- One end of the lifting handle of a pool cleaner: it joins two cross tubes to a pivot on the machine's side, and offers a hand grip at the end.
- Datum: the pivot axis, and the side plate's flat pad; "out" is away from the machine.
- Pivot: a 14 mm journal that does not turn, on a slider that travels 94 mm along a slot in the pad. It is 24 mm long from the pad, with an 8 mm end that takes a 3.9 mm screw and a 12 mm washer. Keep 4 mm off the pad, as the handle may stand 7° askew when the slider on one side moves alone.
- Tubes: axes 230 mm above the pivot, 66 mm either side. They end 94 mm inboard of the pad in plugs 52.4 mm across and 20 mm long, slotted 2.8 mm wide against turning.
- A collar pulls the plugs in, with two 3.9 mm screws 20 mm either side of the middle.
- A cover, 3.5 mm thick along the pivot's axis, is welded into the prongs' open inner side. It ends 198 mm above the pivot, which leaves a gap under the sockets, and has a 6 mm drain near its foot.
- The side plate's arch stands 35 mm out, up to 40 mm below the pivot.
- Lift: 200 N, or 400 N if one arm takes it all. Swing: 181°.
- Under water no hollow may hold air; lifted, none may hold water. 4,000 a year.

The arm has to step outward from the tubes to the pivot and stay stiff, which suits a deep hollow section in glass-filled nylon. Two prongs rise from one hub and spread to the two tube sockets. Their walls are 3.5 mm, cross ribs tie them, and they are open on the inner side so that the mould's core can leave.

The sockets are domes bored 52.8 mm, with 2.4 mm keys for the plugs' slots. A hollow bridge between them holds the two screw bosses. Above stands a loop grip, about 110 mm wide inside at its crossbar, enough for a gloved hand.

At the pivot a sleeve 20 mm long runs on the journal. Even with 400 N on one arm the pressure is only 400 / (14 × 20) = 1.4 MPa. Three ribs tie the sleeve to a 32 mm hub.

Each dome has a 6 mm vent moulded along the pull. Its 6 mm drain, on the underside, lies across the pull and is drilled afterwards.

CAD program (build123d, mm):

```python
"""Handle arm, upright. The pivot's axis is the x axis, which points out; the side plate's pad lies at x = 180, and z points up to the tubes."""

import math
from functools import cache, partial
from build123d import *

WALL = 3
DRAFT = 0.6
FILLET, THIN_FILLET, RIB_FILLET = 1.5, 1.2, 0.6  # inside corners: between walls, between thin walls, and at ribs or beside a seat
PILOT = 3.1
BOSS = 8.6
VENT_D, VENT_GAP = 6, 4
PAD_X = 180
HANDLE_R, HANDLE_TUBE_Y = 230, 66
SOCKET_X, DOME_X, SOCKET_R, NOSE_D, NOSE_L = 86, 119, 28.8, 52.4, 20
NOSE_KEY_W, NOSE_KEY_L = 2.4, 8
YOKE_SCREW_Y = 20
JOURNAL_D, JOURNAL_END, HUB_D, SLEEVE_WALL = 14, 204, 32, 2.5
HUB_GAP = 4.2  # lets one slider go to the other end of its slot alone, with the handle 7 degrees askew
ARM_X = (203, 224)  # inner and outer face at the pivot
ARM_INSIDE = [(SOCKET_X, HANDLE_R - SOCKET_R + 0.5), (117, 199, 20), (211, 105, 20), (ARM_X[0], 20), (ARM_X[0], -20)]  # side view: x, height, radius
ARM_OUTSIDE = [(ARM_X[1], -20), (ARM_X[1], 24, 100), (231, 110, 25), (129, 215)]
FORK_HALF = [(14, -16.5, 15), (35, 97, 60), (73, 217)]  # front view: y, height, radius
CROTCH_HALF = [(0, 62, 3), (12, 97, 40), (53, 223)]
GRIP_TOP = [(SOCKET_X, HANDLE_R + SOCKET_R - 0.3), (140, 261, 60), (163, 272, 15), (170, 290)]
GRIP_UNDER = [(124, 233), (152, 257, 30), (183, 270, 8), (188, 290)]
LOOP_HALF, LOOP_EYE_HALF = [(79, 231), (69, 286, 8)], [(52, 223), (57, 272, 4)]
ARM_WALL = 3.5
DOME_VENT_R, DOME_DRAIN_AT = 22, (111, 58)  # from the tube's axis, under the grip's leg; x, y between the prong's walls
XY, YZ, XZ = Plane.XY, Plane.YZ, Plane.XZ


def slope(degrees):
    return math.tan(math.radians(degrees))


def polar(radius, degrees):
    return radius * math.cos(math.radians(degrees)), radius * math.sin(math.radians(degrees))


def both(half):
    """An outline from its right half, listed upward."""
    return half + [(-p[0], *p[1:]) for p in reversed(half) if p[0]]


def box(u0, u1, v0, v1, r=0):
    return [(u0, v0, r), (u1, v0, r), (u1, v1, r), (u0, v1, r)]


def rect(width, height, r=0):
    return box(-width / 2, width / 2, -height / 2, height / 2, r)


def slot(length, width):
    return rect(length, width, width / 2 - 0.01)


def pair(u, v):
    return [(-u, v), (u, v)]


def sector(inner, outer, start, end):
    """A piece of a ring, between two angles."""
    on = lambda r: [polar(r, a) for a in (start, (start + end) / 2, end)]
    return Face(Wire([Edge.make_three_point_arc(*on(outer)), Edge.make_line(on(outer)[2], on(inner)[2]),
                      Edge.make_three_point_arc(*on(inner)[::-1]), Edge.make_line(on(inner)[0], on(outer)[0])]))


def sketch(shape, inset=0.0):
    """A face from a diameter, or from corners (u, v, radius), with its edge moved inward by inset."""
    if isinstance(shape, Face):
        return shape
    if isinstance(shape, (int, float)):
        return Face(Wire.make_circle(shape / 2 - inset))
    if sum(a[0] * b[1] - b[0] * a[1] for a, b in zip(shape, shape[1:] + shape[:1])) < 0:
        shape = shape[::-1]
    points, corners = [Vector(p[0], p[1]) for p in shape], []
    for k, point in enumerate(points):
        come, go = (point - points[k - 1]).normalized(), (points[(k + 1) % len(points)] - point).normalized()
        bend = math.atan2(come.cross(go).Z, come.dot(go))
        side = math.copysign(1, bend)
        inward = Vector(-come.Y - go.Y, come.X + go.X).normalized()
        point += inward * (inset / math.cos(bend / 2))
        if len(shape[k]) > 2 and shape[k][2]:
            r = max(shape[k][2] - side * inset, 0.3)
            reach = r * math.tan(abs(bend) / 2)
            corners.append([point - come * reach, point + inward * (side * r * (1 / math.cos(bend / 2) - 1)), point + go * reach])
        else:
            corners.append([point])
    edges = []
    for corner, following in zip(corners, corners[1:] + corners[:1]):
        if len(corner) == 3:
            edges.append(Edge.make_three_point_arc(*corner))
        edges.append(Edge.make_line(corner[-1], following[0]))
    return Face(Wire(edges))


def pad(plane, shape, start, end, taper=0.0, inset=0.0, edge=0.0, root=0.0, at=((0, 0),), mode=Mode.ADD):
    """Extrudes a sketch from start to end along the plane's normal, narrowing by taper; edge rounds the far end, and root the corner with the wall that it stands on; at repeats it."""
    way = plane.z_dir * math.copysign(1, end - start)
    with BuildPart() as feature:
        extrude(plane.offset(start) * sketch(shape, inset), amount=abs(end - start), dir=way)
        if taper:
            draft([f for f in feature.faces() if abs(f.normal_at().dot(way)) < 0.5], Plane(plane.offset(start).origin, z_dir=way), taper)
        if edge:
            fillet(feature.faces().sort_by(Axis((0, 0, 0), way))[-1].edges(), edge)
        if root:
            foot = feature.faces().sort_by(Axis((0, 0, 0), way))[0].edges()
            extrude(plane.offset(start) * sketch(shape, inset - 2 * root), amount=WALL, dir=-way)
            fillet([e for e in feature.edges() if any((e.center() - f.center()).length < 0.01 for f in foot)], root)
            split(bisect_by=Plane(plane.offset(start).origin, z_dir=way))
    add([feature.part.moved(Location(plane.x_dir * u + plane.y_dir * v)) for u, v in at], mode=mode)


def spin(profile, plane=XY, at=((0, 0),), mode=Mode.ADD):
    """Revolves a profile (radius, height, corner radius) about the plane's normal."""
    with BuildPart() as feature:
        revolve(XZ * sketch(profile), Axis.Z)
    add([feature.part.moved(Location(plane) * Pos(u, v)) for u, v in at], mode=mode)


pocket = partial(pad, mode=Mode.SUBTRACT)
trim = partial(pad, mode=Mode.INTERSECT)


def pilot_holes(plane, at, mouth, floor, d=PILOT):
    """Drafted holes for thread-forming screws, of their size halfway down, with a lead-in."""
    pocket(plane, d, mouth, floor, DRAFT, -abs(floor - mouth) / 2 * slope(DRAFT), at=at)
    pocket(plane, d + 1.2, mouth, mouth + math.copysign(0.6, floor - mouth), 45, at=at)


def boss(plane, at, root, tip, d=BOSS, pilot=PILOT, depth=None):
    """Screw bosses with their blind pilot holes."""
    pad(plane, d, root, tip, DRAFT, inset=-abs(tip - root) * slope(DRAFT), at=at)
    pilot_holes(plane, at, tip, tip - math.copysign(depth or tip - root, tip - root), pilot)


FORK, CROTCH = both(FORK_HALF), both(CROTCH_HALF)
LOOP, LOOP_EYE = both(LOOP_HALF), both(LOOP_EYE_HALF)
ARM_SIDE = [*ARM_INSIDE, *ARM_OUTSIDE, (SOCKET_X, ARM_OUTSIDE[-1][1])]
GRIP_SIDE = [(SOCKET_X, GRIP_UNDER[0][1]), *GRIP_UNDER, *GRIP_TOP[::-1]]
TUBES = pair(HANDLE_TUBE_Y, HANDLE_R)
ARM_SPAN = (SOCKET_X, 234)
CHANNEL_FOOT, COVER_TOP, CORED_TOP = 8, 198, 212  # heights in the hollow prongs
ARM_RIBS = (45, 84, 124, 148, 170)
DOME_VENTS, DOME_DRAINS = pair(HANDLE_TUBE_Y, HANDLE_R + DOME_VENT_R), [(DOME_DRAIN_AT[0], side * DOME_DRAIN_AT[1]) for side in (-1, 1)]


def carved(side, front, eye, inset=0.0, taper=DRAFT):
    """What a side view and a front view with its eye have in common, drafted along x."""
    with BuildPart() as form:
        pad(XZ, side, -100, 100)
        trim(YZ, front, *ARM_SPAN, taper, inset - taper / DRAFT)
        pocket(YZ, eye, *ARM_SPAN, -taper, taper / DRAFT - inset)
    return form.part


def rounded_outside(form, radius, lowest):
    """Rounds the edges between a carved form's outer face and its flanks."""
    outer = [f for f in form.faces() if f.normal_at().X > 0.2]
    edges = [e for f in outer for e in f.edges()]
    rim = [e for e in edges if sum(e.is_same(other) for other in edges) == 1 and lowest[0] < e.center().Z < lowest[1]]
    return form.fillet(radius, rim)


def shifted(line, by):
    return [(p[0] + by, *p[1:]) for p in line]


def channel(outside, inset, top=COVER_TOP, edge=0.0):
    """The hollow of the prongs, from their open inner side as far as a line of the side view; edge rounds it there."""
    form = carved([(0, -20), *outside, (0, outside[-1][1])], FORK, CROTCH, inset)
    with BuildPart() as room:
        add(rounded_outside(form, edge, (-30, 214)) if edge else form)
        trim(YZ, box(-100, 100, CHANNEL_FOOT, top), *ARM_SPAN, DRAFT, inset - ARM_WALL)
        pocket(YZ, HUB_D + 0.2, ARM_X[0] - 5, ARM_SPAN[1], -DRAFT, ARM_WALL - inset)
    return room.part


def dome(radius):
    return [(0, SOCKET_X), (radius, SOCKET_X), (radius - 0.6, DOME_X + radius - 0.6, radius - 1.2), (0, DOME_X + radius - 0.6)]


def blended(form):
    """A form with the two domes, rounded where it meets them."""
    with BuildPart() as joined:
        add(form)
        spin(dome(SOCKET_R), YZ, TUBES)
        fillet(joined.edges(Select.NEW).filter_by_position(Axis.X, SOCKET_X + 1, ARM_X[0]), THIN_FILLET)
    return joined.part


@cache
def arm_blank():
    """Forked arm, the two domed sockets with their bridge, and the loop grip, as moulded."""
    bridge, web, mouth = slot(2 * (HANDLE_TUBE_Y + SOCKET_R) - 1, 2 * SOCKET_R - 0.4), JOURNAL_END + 0.3, PAD_X + HUB_GAP
    skin = [(x - ARM_WALL * k, *rest) for (x, *rest), k in zip(ARM_OUTSIDE, (1, 1, 1.1, 1.4))]
    prongs = channel(skin, ARM_WALL, CORED_TOP, FILLET)
    with BuildPart() as bores:
        pad(YZ, 2 * SOCKET_R - 6, SOCKET_X, ARM_X[0], DRAFT, at=TUBES)
    with BuildPart() as roots:  # the prongs' roots are cored from inside the sockets
        add(prongs)
        add(bores.part, mode=Mode.INTERSECT)
    with BuildPart() as hollow:
        add(prongs)
        pocket(YZ, 2 * SOCKET_R + 0.2, *ARM_SPAN, -DRAFT, at=TUBES)
        pocket(YZ, rect(200, 4), ARM_SPAN[1], ARM_SPAN[0], DRAFT, at=[(0, z) for z in ARM_RIBS])
        flanks = [f for f in hollow.faces() if abs(f.normal_at().Z) > 0.99 and ARM_RIBS[0] - 5 < f.center().Z < ARM_RIBS[-1] + 5]
        fillet([e for f in flanks for e in f.edges() if e.center().X > SOCKET_X + 1], RIB_FILLET)
        add(channel(shifted(ARM_INSIDE[:0:-1], 3.5), ARM_WALL))
        add(channel(shifted(ARM_INSIDE[:0:-1], ARM_WALL + VENT_GAP), ARM_WALL + VENT_GAP))  # notches in the ribs, under the cover
    with BuildPart() as leg_hollows:
        add(carved([(SOCKET_X + 20, 231), (190, 231), (190, 273.3), (168, 273), (164, 267.5), (141, 258.2), (SOCKET_X + 20, 256.8)], LOOP, LOOP_EYE, 2.6, -DRAFT))
        spin(dome(SOCKET_R), YZ, TUBES, Mode.SUBTRACT)
    with BuildPart() as bridge_hollow:
        pad(YZ, rect(2 * HANDLE_TUBE_Y - 32, 2 * SOCKET_R - 5.4), SOCKET_X, SOCKET_X + 19, 1, edge=THIN_FILLET, at=[(0, HANDLE_R)])
        pocket(YZ, 2 * SOCKET_R + 0.6, SOCKET_X + 19, SOCKET_X, DRAFT, root=THIN_FILLET, at=TUBES)
    with BuildPart() as sockets:
        spin(dome(SOCKET_R - 2.4), YZ, TUBES)
        keys = [(y + side * NOSE_D / 2, z) for y, z in TUBES for side in (-1, 1)]
        pocket(YZ, rect(5, NOSE_KEY_W), SOCKET_X + NOSE_L - NOSE_KEY_L, DOME_X + SOCKET_R, -DRAFT, at=keys)
    with BuildPart() as span:
        pad(YZ, bridge, SOCKET_X, SOCKET_X + 22, 1, edge=4, at=[(0, HANDLE_R)])
    with BuildPart() as arm:
        add(blended(rounded_outside(carved(ARM_SIDE, FORK, CROTCH), 3, (-30, 214))))
        add(rounded_outside(carved(GRIP_SIDE, LOOP, LOOP_EYE), 3, (234, 300)))
        add(leg_hollows.part, mode=Mode.SUBTRACT)
        pocket(YZ, slot(133, 6.4), 160, 180.5, DRAFT, edge=FILLET, at=[(0, 279.2)])
        add(blended(span.part))
        add([sockets.part, roots.part, hollow.part], mode=Mode.SUBTRACT)
        add(bridge_hollow.part, mode=Mode.SUBTRACT)
        pocket(YZ, VENT_D, DOME_X, DOME_X + SOCKET_R - WALL, DRAFT, at=DOME_VENTS)
        boss(YZ, pair(YOKE_SCREW_Y, HANDLE_R), SOCKET_X + 19, SOCKET_X)
        # the pivot: a sleeve for the journal, tied to the hub by three ribs
        pad(YZ, HUB_D, ARM_X[0], mouth + 1.2, DRAFT)
        for rib in (90, 210, 330):
            cell = sector(JOURNAL_D / 2 + SLEEVE_WALL, HUB_D / 2 - WALL, rib + 7, rib + 113)
            pocket(YZ, cell.fillet_2d(THIN_FILLET, cell.vertices()), mouth, ARM_X[1] - ARM_WALL, DRAFT)
        pad(YZ, JOURNAL_D + 2 * SLEEVE_WALL - 0.4, mouth + 1.2, mouth)
        pocket(YZ, JOURNAL_D + 0.45, mouth, web, DRAFT)
        pocket(YZ, 8.4, web, web + WALL)
        pocket(YZ, 13.2, ARM_X[1], web + WALL, DRAFT)
    return arm.part


@cache
def make_handle_arm():
    """A drain is drilled into the underside of each socket, beyond the plug's nose."""
    with BuildPart() as arm:
        add(arm_blank())
        pocket(XY, VENT_D, COVER_TOP, CORED_TOP, at=DOME_DRAINS)
    return arm.part


result = make_handle_arm()
```
